This is the driven side of a robot's upper arm. Distances are along the arm from the shoulder axis, and sideways from the arm's middle plane.

- Shoulder output at 0: flange 32 mm across, face 31 sideways, pilot 15.96 x 2, six M3 threads on a 25 mm circle.
- Stop pin: 4 mm, 21 mm from the axis on its forward side, reaching 34.3 sideways. The arm swings from straight back (0 degrees) over the top, and must stop on the pin at 0 and 203.
- Elbow drive at 264: housing 48 mm across, front face 26 sideways, six M3 threads on a 42 mm circle. Its 32 mm flange and a 4 mm pin, 21 mm beyond the axis and midway between two of the threads, point outward.
- The forearm turns 31 sideways of the middle plane.
- Spacer blocks at 108 and 162: side faces 13.5 sideways, M3 threads at (-6, -6) and (6, 6) from each centre.
- Peak torque 28 N m.
- 200 a year.

The plate must step from 31 mm at the shoulder in to 13.5 at the spacers and out to the elbow drive. Bent sheet wouldn't give accurate seats at both ends, so it is milled from 6061 in two set-ups, with smooth arcs between the levels.

At the shoulder it is 6 mm thick. The stop pin runs in a hidden track, 4.3 mm wide and 3.6 deep, which leaves a 2.4 mm floor. The track's ends are the stops.

The waist is 4.5 x 32 mm. If this plate took all 28 N m alone, it would see 28,000 / (4.5 x 32² / 6) = 36 MPa, about 40 at the screws, far below the yield of 6061. The step at the shoulder bears more: there the plate leans up to 29 degrees, so the same torque also twists its 4.6 x 32 mm section with 28,000 x sin 29° = 13,600 N mm. That makes 13,600 / (0.3 x 32 x 4.6²) = 67 MPa of shear, which counts as 67 x √3 = 116 MPa, still under half of the 276 MPa at which 6061-T6 yields.

At the elbow a recess 0.5 deep centres the housing, and a 33 mm hole lets its flange through. The outer face stays at 30 mm, 1 mm clear of the forearm. A 4.05 mm hole backs the elbow's stop pin. All screws are countersunk.

The model, in CadQuery:

```python
"""Upper drive plate. x runs along the arm from the shoulder axis, sideways is -y, and z is up when the arm points forward."""

import math
import cadquery as cq

STOP_ANGLES = {"waist": (-153, 153), "shoulder": (0, 203), "elbow": (0, 183), "roll": (-123, 123)}  # the folded arm rests on the two at 0
CLEAR = {2: 2.4, 2.5: 2.9, 3: 3.4, 4: 4.5, 5: 5.5, 6: 6.6, 8: 9}
SUNK_HEAD = 2.24  # ISO 10642: head diameter over thread diameter
DRIVE_D, DRIVE_L = 48, 52
MOUNT_CIRCLE, OUTPUT_CIRCLE = 42, 25
FLANGE_Z = 5
PILOT_D = 16
FLANGE_WAY = 33
SEAM_Z = -7.5
HOUSING_FRONT = SEAM_Z - 0.2  # the foot of the stop pin, behind the drive's front face
DOWELS = {"seam": (3, 8), "block": (4, 10), "waist stop": (4, 12), "stop": (4, 16)}  # ISO 8734
STOP_PLAY = 0.15
SEAT_DEPTH = 0.5
SEAT_PLATE = 4
UPPER_ARM = 264
EYE_R, WAIST_DEPTH, WAIST_WIDTH, PLATE_T, PLATE_EDGE = 26, 32, 36, 4.5, 1.2
INNER_Y = DRIVE_L / 2 + SEAT_PLATE  # outer face of the plates that hold a drive
OUTER_Y = DRIVE_L / 2 + FLANGE_Z  # inner face of the plates that it turns
CHEEK_T = 6
UPPER_BENDS = (27, 98, 172, 234)
UPPER_SPACERS = (108, 162)
UPPER_BLEND = 220
UPPER_ROOT_R = 24
SPACER_SCREW = 6
WAIST_Y = WAIST_WIDTH / 2 - PLATE_T


def across(x, y):
    """The plane of side views: x and z as they are, at y, extruding toward -y."""
    return cq.Workplane("XZ", origin=(x, y, 0))


def countersink(spots, m):
    return spots.cskHole(CLEAR[m], SUNK_HEAD * m, 90)


def ogee(path, a, b):
    """A line to a, then two arcs that lead from one level to another."""
    middle = ((a[0] + b[0]) / 2, (a[1] + b[1]) / 2)
    return path.lineTo(*a).tangentArcPoint(middle, relative=False).tangentArcPoint(b, relative=False)


def link_outline():
    """Side view of a link: two eyes, blended into a slim waist."""
    half = WAIST_DEPTH / 2
    rise = half + UPPER_BLEND
    root_run = math.sqrt((UPPER_ROOT_R + UPPER_BLEND) ** 2 - rise**2)
    tip_run = math.sqrt((EYE_R + UPPER_BLEND) ** 2 - rise**2)
    root_part = UPPER_ROOT_R / (UPPER_ROOT_R + UPPER_BLEND)
    tip_part = EYE_R / (EYE_R + UPPER_BLEND)
    root_x, root_z = root_run * root_part, rise * root_part
    tip_x, tip_z = UPPER_ARM - tip_run * tip_part, rise * tip_part
    return (
        across(0, 0)
        .moveTo(root_x, -root_z)
        .threePointArc((-UPPER_ROOT_R, 0), (root_x, root_z))
        .tangentArcPoint((root_run, half), relative=False)
        .lineTo(UPPER_ARM - tip_run, half)
        .tangentArcPoint((tip_x, tip_z), relative=False)
        .threePointArc((UPPER_ARM + EYE_R, 0), (tip_x, -tip_z))
        .tangentArcPoint((UPPER_ARM - tip_run, -half), relative=False)
        .lineTo(root_run, -half)
        .tangentArcPoint((root_x, -root_z), relative=False)
        .close()
    )


def side_plate():
    start, end = -EYE_R - 5, UPPER_ARM + EYE_R + 5
    b = UPPER_BENDS
    inner_tip = DRIVE_L / 2 - SEAT_DEPTH
    plan = cq.Workplane("XY").moveTo(start, -OUTER_Y)
    plan = ogee(plan, (b[0], -OUTER_Y), (b[1], -WAIST_Y))
    plan = ogee(plan, (b[2], -WAIST_Y), (b[3], -inner_tip))
    plan = plan.lineTo(end, -inner_tip).lineTo(end, -INNER_Y)
    plan = ogee(plan, (b[3], -INNER_Y), (b[2], -WAIST_WIDTH / 2))
    plan = ogee(plan, (b[1], -WAIST_WIDTH / 2), (b[0], -OUTER_Y - CHEEK_T))
    plan = plan.lineTo(start, -OUTER_Y - CHEEK_T).close()

    plate = plan.extrude(EYE_R + 1, both=True).intersect(link_outline().extrude(2 * EYE_R))
    plate = plate.faces().filter(lambda f: f.normalAt().y < -0.5).edges("not |Z").chamfer(PLATE_EDGE)
    screws = [(x + k * SPACER_SCREW, k * SPACER_SCREW) for x in UPPER_SPACERS for k in (-1, 1)]
    return countersink(plate.copyWorkplane(across(0, -WAIST_WIDTH / 2)).pushPoints(screws), 3)


def output_seat(plate):
    """Where a link is screwed onto a drive's flange: a bore for the pilot, countersunk holes."""
    face = across(0, -OUTER_Y - CHEEK_T)
    plate = plate.copyWorkplane(face).hole(PILOT_D)
    return countersink(plate.copyWorkplane(face).polarArray(OUTPUT_CIRCLE / 2, 0, 360, 6), 3)


def stop_track():
    """The track that the shoulder's stop pin runs in."""
    (low, high), (d, length) = STOP_ANGLES["shoulder"], DOWELS["stop"]
    play = math.degrees(2 * STOP_PLAY / MOUNT_CIRCLE)
    depth = HOUSING_FRONT + length + 0.3
    inner = MOUNT_CIRCLE / 2 - d / 2 - STOP_PLAY
    outer = MOUNT_CIRCLE / 2 + d / 2 + STOP_PLAY

    def at(radius, angle):
        turn = math.radians(180 + angle)
        return (radius * math.cos(turn), radius * math.sin(turn))

    first, middle, last = low + play, (low + high) / 2, high - play
    return (
        across(0, -DRIVE_L / 2 - depth)
        .moveTo(*at(inner, first))
        .threePointArc(at(inner, middle), at(inner, last))
        .tangentArcPoint(at(outer, last), relative=False)
        .threePointArc(at(outer, middle), at(outer, first))
        .tangentArcPoint(at(inner, first), relative=False)
        .close()
        .extrude(-depth)
    )


def drive_seat(plate):
    """Where a drive's housing is screwed on: a centring recess, the way for its flange, countersunk holes, a hole that backs its stop pin."""
    inside = cq.Workplane("ZX", origin=(UPPER_ARM, -DRIVE_L / 2 + SEAT_DEPTH, 0))
    outside = across(UPPER_ARM, -INNER_Y)
    plate = plate.copyWorkplane(inside).cboreHole(FLANGE_WAY, DRIVE_D + 0.1, SEAT_DEPTH)
    plate = countersink(plate.copyWorkplane(outside).polarArray(MOUNT_CIRCLE / 2, 30, 360, 6), 3)
    return plate.copyWorkplane(outside).pushPoints([(MOUNT_CIRCLE / 2, 0)]).hole(DOWELS["stop"][0] + 0.05)


plate = side_plate()
plate = output_seat(plate)
plate = plate.cut(stop_track())
plate = drive_seat(plate)

result = plate
```
